Some openings in a 19 inch equipment cabinet hold no instrument and need a plain cover, three units (133.35 mm) high, to IEC 60297. It lies on two steel strips with M6 threads 465 mm apart, at 6.35 and 127.0 mm above the lower unit line; other panels follow directly above and below. The cabinet holds mains equipment, and each panel is earthed through its screws, whose heads need bare metal under them. It must take a 100 N push at its middle without staying bent, in a dry laboratory. The yearly need is 48.

The standard fixes the outline, so thickness and material are what I choose. With 100 N in the middle of a 465 mm span, a 3 mm sheet sees 100 × 465 / 4 = 11,600 N mm. Over a modulus of 199 mm³ that is 58 MPa, well below the yield of 5052-H32 aluminium. The panel weighs about 0.5 kg, so one person can hold it while starting the screws.

It is laser-cut flat and coated, with a 12 mm circle round each hole masked on the front, so that the 10.5 mm heads of the button screws bear on bare aluminium and earth the panel. The height is 132.55 mm, which leaves 0.8 mm in each three-unit space so that neighbours don't bind. Four 7 mm holes give M6 screws 0.5 mm of play all round. The corners have a 2 mm radius.

CAD program (OpenSCAD, mm):

```openscad
// Blank panel 3U.

$fn = 96;

UNIT = 44.45;
PANEL_W = 482.6;
PANEL_THICK = 3;
RACK_HOLES = 465;
RACK_EDGE = 6.35;

units = 3;

// Rectangle with corners of radius r, centred on the origin.
module rounded_rectangle(w, h, r) {
    offset(r = r)
        square([w - 2 * r, h - 2 * r], center = true);
}

module rack_screws(units) {
    for (x = [-RACK_HOLES / 2, RACK_HOLES / 2], z = [RACK_EDGE, units * UNIT - RACK_EDGE])
        translate([x, z])
            children();
}

// A 19 inch front plate: its back on y = 0, its lower unit line on z = 0.
module rack_face(units) {
    rotate([90, 0, 0])
        linear_extrude(height = PANEL_THICK)
            difference() {
                translate([0, units * UNIT / 2])
                    rounded_rectangle(PANEL_W, units * UNIT - 0.8, 2);
                rack_screws(units)
                    circle(d = 7);
            }
}

rack_face(units);
```
